- Keeps a 12 mm finger off two live screw terminals, lets them be seen, and shows tampering.
- Datum: x from centre, y rearward from mid-depth, z from the case's base.
- The case is 44 x 30 with its top at z 63.5 at mid-depth, falling by draft to 63.36 at the front and rear faces; behind y -12 its flanks step in to x ±20.7 above z 60.7.
- Between the lugs a closed tower, x ±7.2, reaches z 63. Beside it the case is open on top over the terminals, out to x ±19.1 and back to y 13.7; at the front the wires' openings cut the face right up to the top.
- Four lugs, 3.8 wide at x ±4.8, fill y ±12 to ±15 up to z 69.8.
- Each lug has an outward tooth, 1.2 wide, z 63.3 to 64.7. Front teeth: 0.6 proud, square below. Rear teeth: 0.5 proud, ramped below.
- Sealing wire, 1.2 mm, passes through the front lugs at z 65.5.
- Screw heads, 8 mm across at x ±14, y 0, rise to z 68.8.
- Wires come up the front at x ±14 and enter the case at z 55.7, through openings from x ±7.2 to ±18.4.
- Fitted and removed by hand from above. 100,000 a year.

The terminals must be seen, so the cover is moulded in clear flame-retardant polycarbonate, with walls mostly 1.1 mm thick. The roof's underside at z 68.9 just clears the backed-off screws.

Two hoods run down to z 50 over the wires. Each opening is a half disc, 12 mm wide but only 6 mm deep, so the finger stays out. The lugs enter four windows in the roof, which guide the cover. Walls and small aprons shut these off from the terminals but for gaps under 2 mm, far too small for a finger.

Slits of 0.7 mm free a spring tab at front and rear. The front tab bends 0.5 mm over about 5.7 mm, a strain of 1.5 x 1.1 x 0.5 / 5.7² = 2.5%. The teeth then stand in arched holes, 1.8 mm wide, which leave room above them for the sealing wire. Two slides form these holes.

Lips on the tabs let a nail lift the front one when there is no seal, and side grips give the fingers a hold.

CAD program (CadQuery, mm):

```python
"""Cover."""

import math

import cadquery as cq

SIDES = (-1, 1)
DRAFT = 0.55  # on every deep moulded wall
PLAY, GAP = 0.1, 0.15
WIDTH, DEPTH, CASE_TOP = 44, 30, 63.5
FACE = 1.3
HALF_W, HALF_D = WIDTH / 2, DEPTH / 2
ROOM_D = HALF_D - FACE
TOWER_X = 7.2
REBATE_Z = 60.7
POST_D = 3
RIM_Z = REBATE_Z + GAP
LUG_X = 4.8
LEAD_IN = 0.7  # on tabs and hoods
HEIGHT, COVER_WALL = 70, 1.1
HOOD_R, HOOD_BORE, HOOD_Z = 7.3, 12, 50
HOOD_X, TAB_Y, ROOF_Z = HALF_W - HOOD_R, HALF_D + PLAY, HEIGHT - COVER_WALL
FRONT_TAB_X, REAR_TAB_X, TAB_Z = 6.8, 10.5, 62
TABS = {"front tab": (-1, FRONT_TAB_X), "rear tab": (1, REAR_TAB_X)}
SLIT = 0.7  # frees the tabs
LEDGE_X, LEDGE_OUT, LEDGE_TOP = 2.7, 0.9, 63.2
ARCH_W, ARCH_TOP = 1.8, 66.3
WINDOW_X, WINDOW_Y = (2.7, 8.7), 2.5
GRIP_Y, GRIP_OUT = (-4, 7), 0.8
SLOPE = math.tan(math.radians(DRAFT))


def block(u, v, start, end):
    """A drafted block from z = start to z = end: true to size at CASE_TOP, narrowing toward its end."""
    grow = 2 * SLOPE * abs(CASE_TOP - start)
    plane = cq.Plane((sum(u) / 2, sum(v) / 2, start), (1, 0, 0), (0, 0, end - start))
    return (
        cq.Workplane(plane)
        .rect(abs(u[1] - u[0]) + grow, abs(v[1] - v[0]) + grow)
        .extrude(abs(end - start), taper=DRAFT)
    )


def middle(half_w, v, start, end):
    """A drafted block across the middle."""
    return block((-half_w, half_w), v, start, end)


def pair(u, v, start, end):
    """A drafted block and its twin on the left."""
    return block(u, v, start, end).mirror("YZ", union=True)


def hoods(edge, radius, top):
    """Two drafted rounds at the front, each running tangentially into the side wall at x = edge."""
    plane = cq.Workplane("XZ", origin=(edge - radius, -TAB_Y, 0))
    profile = [
        (0, HOOD_Z),
        (radius + SLOPE * (CASE_TOP - HOOD_Z), HOOD_Z),
        (radius + SLOPE * (CASE_TOP - top), top),
        (0, top),
    ]
    corner = plane.polyline(profile).close().extrude(-radius)
    hood = plane.polyline(profile).close().revolve(270, (0, 1, 0), (0, 0, 0))
    return hood.union(corner).mirror("YZ", union=True)


def lead_in(y, z, deep, high, half_w=WIDTH):
    """A wedge along x that chamfers the edge at y, z."""
    return (
        cq.Workplane("YZ")
        .polyline([(y, z), (y + deep, z), (y, z + high)])
        .close()
        .extrude(half_w, both=True)
    )


def cover_outside():
    return (
        middle(HALF_W, (-TAB_Y, HALF_D), HOOD_Z, HEIGHT)
        .union(hoods(HALF_W, HOOD_R, HEIGHT))
        .union(middle(HOOD_X, (-TAB_Y - COVER_WALL, 0), HOOD_Z, HEIGHT))
        .union(middle(REAR_TAB_X, (0, TAB_Y + COVER_WALL), HOOD_Z, HEIGHT))
        .union(middle(HALF_W + GRIP_OUT, GRIP_Y, HOOD_Z, HEIGHT))
    )


def arched_holes(side, length):
    """The holes for the teeth in the front (-1) or the rear (1) tab; the front ones also pass the sealing wire."""
    r = ARCH_W / 2
    holes = cq.Workplane("XZ", origin=(0, side * HALF_D, 0))
    for x in (-LUG_X, LUG_X):
        holes = (
            holes.moveTo(x - r, LEDGE_TOP)
            .lineTo(x + r, LEDGE_TOP)
            .lineTo(x + r, ARCH_TOP - r)
            .threePointArc((x, ARCH_TOP), (x - r, ARCH_TOP - r))
            .close()
        )
    return holes.extrude(-side * length)


inner_x, well_y, cross_y = HALF_W - COVER_WALL, TAB_Y - COVER_WALL, WINDOW_Y - COVER_WALL
well_x = (WINDOW_X[0] - COVER_WALL, WINDOW_X[1] + COVER_WALL)
inside = (
    middle(inner_x, (-TAB_Y, HALF_D - COVER_WALL), HOOD_Z, ROOF_Z)
    .union(hoods(inner_x, HOOD_BORE / 2, ROOF_Z))
    .union(middle(REAR_TAB_X + SLIT, (0, TAB_Y), HOOD_Z, ROOF_Z))
    .union(pair((FRONT_TAB_X, FRONT_TAB_X + SLIT), (-DEPTH, 0), HOOD_Z, ROOF_Z))
    .cut(pair(well_x, (-well_y, well_y), ROOF_Z, HOOD_Z))  # walls of the wells
    .union(pair((WINDOW_X[0], inner_x), (-cross_y, cross_y), HOOD_Z, ROOF_Z))
)

cover = (
    cover_outside()
    .cut(inside)
    # side walls
    .cut(middle(WIDTH, (-TAB_Y, DEPTH), HOOD_Z, RIM_Z))
    # tabs
    .cut(middle(FRONT_TAB_X + SLIT, (-DEPTH, 0), HOOD_Z, TAB_Z))
    .cut(middle(REAR_TAB_X + SLIT, (0, DEPTH), HOOD_Z, TAB_Z))
    # seat
    .cut(middle(WIDTH, (-TAB_Y, POST_D + GAP - HALF_D), HOOD_Z, CASE_TOP - PLAY))
    .cut(middle(inner_x, (-TAB_Y, TAB_Y), HOOD_Z, CASE_TOP - PLAY))
)
for side in SIDES:
    window_y = (side * WINDOW_Y, side * TAB_Y)
    cover = cover.cut(pair(WINDOW_X, window_y, HOOD_Z, CASE_TOP))  # under the wells
    cover = cover.cut(pair(WINDOW_X, window_y, HEIGHT, CASE_TOP))  # wells
for side in SIDES:
    # shut the wells beside the tower
    apron_y = (side * cross_y, side * (ROOM_D - 2 * GAP))
    cover = cover.union(pair((TOWER_X + 2 * GAP, well_x[1]), apron_y, CASE_TOP, TAB_Z))
    # the lips at the foot of both tabs
    reach = (side * (TAB_Y + COVER_WALL / 2), side * (TAB_Y + COVER_WALL + LEDGE_OUT))
    cover = cover.union(pair((LEDGE_X, FRONT_TAB_X - PLAY), reach, TAB_Z, LEDGE_TOP))
for side in SIDES:
    cover = cover.cut(arched_holes(side, 3))
for side, x in TABS.values():
    cover = cover.cut(lead_in(side * HALF_D, TAB_Z, side * LEAD_IN, LEAD_IN, x + SLIT / 2))
cover = cover.cut(lead_in(-HALF_D, HOOD_Z, -LEAD_IN, 2 * LEAD_IN))

result = cover
```
